- Closes the underside of a waterproof servo. Heights are from its base, x from the centre toward the lead.
- Meets the case at z 3.2: outline 40.4 × 20.4 mm, wall 1.5 mm, to be sealed and located. At the lead end a rubber grommet fills a 6 mm wide notch in this wall, flush with the seam.
- Four 1.8 mm screws at x ±17.2, y ±7.2 clamp it. Their heads, 3.5 × 1.2 mm, may not stand below z 0.
- A 0.8 mm circuit board, 15.4 mm wide, has its underside at z 1.8 and is soldered to the motor above. Solder tails reach z 1.3. The board needs backing, but a slightly long motor must not hold the seam open.
- The motor stands upright at x −9.2. It is 17 mm across down to z 3.4, then 15.6 mm down to z 2.6.
- A lead of three 1.3 mm cores crosses x 16.25 at z 5, under a fixed edge at z 5.5. Grip it to 1 mm.
- The servo is tilted into a 41 × 20.5 mm opening, lead end first.
- Mud and spray; 200,000 a year.

A shallow tray in glass-filled nylon does this, moulded with its parting line at the seam.

The floor is 1 mm thick, which leaves 0.3 mm under the solder tails. Six small ledges back the board but stop at z 1.45, 0.35 mm below it. The motor itself comes nearer: its 17 mm can overhangs the 15.8 mm wide tray, 0.2 mm above the rim. A motor less than 0.2 mm over length therefore still clears the cover.

The rim carries a groove 0.65 mm deep for a 0.9 mm ring, squeezed by 28%. The screws stand inside that ring, so water could climb their holes. Each hole therefore has a 3.1 mm seat, 0.36 mm deep, for an O-ring under the head. The corners are cut back to z 1.4, which keeps the 1.2 mm heads above the base.

Strips 0.9 mm high fit inside the case wall and locate the cover. A rib across the lead rises to z 4.5, so the screws that close the case also clamp the cores. The base edges are rounded by 0.8 mm to help the servo tilt into its opening.

CAD program (CadQuery, mm):

```python
"""Bottom cover."""

import math
import cadquery as cq

CASE_L, CASE_W, CASE_R = 40, 20, 1  # at the upper seam
DRAFT, WALL_DRAFT, BASE_DRAFT = 0.6, 0.5, 3
Z_RELIEF, Z_LOW_SEAM, Z_SEAM = 1.4, 3.2, 24
FLARE = (Z_SEAM - Z_LOW_SEAM) * math.tan(math.radians(WALL_DRAFT))  # the lower seam is this much wider a side
BASE_R, RELIEF_EDGE_R = 0.8, 0.4  # round the base, so that the servo tilts lead first into a bay of 41 x 20.5
RELIEF_R, RELIEF_LEAN = 1.9, 10  # the corners are relieved for the screw heads
FLOOR_T = 1
CASE_WALL = 1.5
TRAY_WALL = 2.1
RIB_T = 1.2
Z_MOTOR = 18.6
LIP_H, LIP_GAP, LIP_BREAK, LEAD_IN = 0.9, 0.05, 8, 0.3
INNER_R = 0.4
LEDGE_XS, LEDGE_L, LEDGE_W = (-12, 0, 11), 2, 1.2  # these back the board, which is soldered to motor and potentiometer, and stay clear of it under the longest motor
SCREW_X = 17.2
SCREW_Y = 7.2
CLEAR_D = 1.9
POST_R = 1.95
RING_SQUEEZE = 0.28
SEAM_CORD, SEAM_LAND, SEAM_GROOVE_W, SEAM_R = 0.9, 0.4, 1.15, 1.5
SEAM_INSET, SEAM_GROOVE_H = SEAM_LAND + SEAM_GROOVE_W / 2, SEAM_CORD * (1 - RING_SQUEEZE)
HEAD_CORD, HEAD_SEAT_D = 0.5, 3.1
HEAD_SEAT_H = HEAD_CORD * (1 - RING_SQUEEZE)
JAW_X, JAW_W, JAW_GAP = 16.25, 7, 1
MOTOR_SPAN = 8.2
OUTPUT_SPAN = 11
OUTPUT_X = 10
CENTRE_X = OUTPUT_X - OUTPUT_SPAN
MOTOR_X = CENTRE_X - MOTOR_SPAN
MOTOR_L = 16
BOARD_T = 0.8
LEDGE_GAP = 0.35
Z_BOARD = Z_MOTOR - MOTOR_L - BOARD_T
Z_LEAD = 5
SCREWS = [(sx * SCREW_X, sy * SCREW_Y) for sx in (1, -1) for sy in (1, -1)]


def level(z):
    return cq.Workplane("XY", origin=(0, 0, z))


def outline(inset=0):
    """The case's plan, drawn in by inset."""
    return (
        cq.Sketch()
        .rect(CASE_L - 2 * inset, CASE_W - 2 * inset)
        .vertices()
        .fillet(max(CASE_R - inset, 0.85))
    )


def corners(radius):
    """The four corners of the case, from a round about each screw outward."""
    size = 10
    return (
        cq.Sketch()
        .rarray(2 * (SCREW_X - radius) + size, 2 * (SCREW_Y - radius) + size, 2, 2)
        .rect(size, size)
        .reset()
        .vertices()
        .fillet(radius)
    )


def seam_track(grow):
    """The centre line of a seam ring, filled, and grown by so much."""
    return (
        cq.Sketch()
        .rect(CASE_L + 2 * (grow - SEAM_INSET), CASE_W + 2 * (grow - SEAM_INSET))
        .vertices()
        .fillet(SEAM_R + grow)
    )


def seam_groove(z, height, flare=0):
    inside = level(z).placeSketch(seam_track(flare - SEAM_GROOVE_W / 2)).extrude(height)
    return level(z).placeSketch(seam_track(flare + SEAM_GROOVE_W / 2)).extrude(height).cut(inside)


def lips(z, post_r, wall, inner, *open_xs):
    """Strips with a lead-in that fit between the screw posts and inside the wall of the next part of the case, left open at open_xs."""
    return (
        level(z)
        .rect(2 * (SCREW_X - post_r - LIP_GAP), CASE_W - 2 * (wall + LIP_GAP))
        .extrude(LIP_H, taper=1)
        .faces(">Z")
        .edges()
        .chamfer(LEAD_IN)
        .cut(level(z).rect(CASE_L, CASE_W - 2 * inner).extrude(LIP_H))
        .cut(level(z).pushPoints([(x, 0) for x in open_xs]).rect(LIP_BREAK, CASE_W).extrude(LIP_H))
    )


def jaw(z_root, z_tip, width):
    """A wall across the lead, with a blunt edge."""
    return (
        level(z_root)
        .center(JAW_X, 0)
        .rect(RIB_T, width)
        .extrude(z_tip - z_root, taper=DRAFT)
        .faces(">Z")
        .edges("|Y")
        .fillet(LEAD_IN)
    )


# drafted base, with relieved corners
base_inset = Z_LOW_SEAM * math.tan(math.radians(BASE_DRAFT)) - FLARE
relief_r = RELIEF_R + Z_RELIEF * math.tan(math.radians(RELIEF_LEAN))
cover = (
    level(0)
    .placeSketch(outline(base_inset))
    .extrude(Z_LOW_SEAM, taper=-BASE_DRAFT)
    .cut(level(0).placeSketch(corners(relief_r)).extrude(Z_RELIEF, taper=RELIEF_LEAN))
    .faces("<Z")
    .edges()
    .fillet(BASE_R)
)
cover = (
    cover.edges()
    .filter(
        lambda e: abs(e.Center().z - Z_RELIEF) < 0.01
        and (abs(e.Center().x) > CASE_L / 2 - CASE_R / 2 or abs(e.Center().y) > CASE_W / 2 - CASE_R / 2)
    )
    .fillet(RELIEF_EDGE_R)
)

# locating lips along the sides, left open beside the motor
cover = cover.union(lips(Z_LOW_SEAM, POST_R, CASE_WALL - FLARE, TRAY_WALL, MOTOR_X))

# tray with ledges for the board, lower jaw of the strain relief, and groove of the lower seam ring
tray_h = Z_LOW_SEAM - FLOOR_T
posts = level(FLOOR_T).placeSketch(corners(RELIEF_R + 0.9)).extrude(tray_h)
tray = level(FLOOR_T).placeSketch(outline(TRAY_WALL)).extrude(tray_h).cut(posts)
ledges = (
    level(FLOOR_T)
    .pushPoints([(x, side * (CASE_W / 2 - TRAY_WALL)) for x in LEDGE_XS for side in (1, -1)])
    .box(LEDGE_L, 2 * LEDGE_W, Z_BOARD - LEDGE_GAP - FLOOR_T, centered=(True, True, False))
)
cover = (
    cover.cut(tray)
    .faces(cq.selectors.NearestToPointSelector((0, 0, FLOOR_T)))
    .edges()
    .fillet(INNER_R)
    .union(ledges)
    .union(jaw(FLOOR_T, Z_LEAD - JAW_GAP / 2, JAW_W))
    .cut(seam_groove(Z_LOW_SEAM - SEAM_GROOVE_H, SEAM_GROOVE_H, FLARE))
)

# screw holes, with seats for the rings under the heads
cover = cover.cut(
    level(Z_RELIEF).pushPoints(SCREWS).circle(CLEAR_D / 2).extrude(Z_LOW_SEAM - Z_RELIEF)
).cut(
    level(Z_RELIEF).pushPoints(SCREWS).circle(HEAD_SEAT_D / 2).extrude(HEAD_SEAT_H)
)

result = cover
```
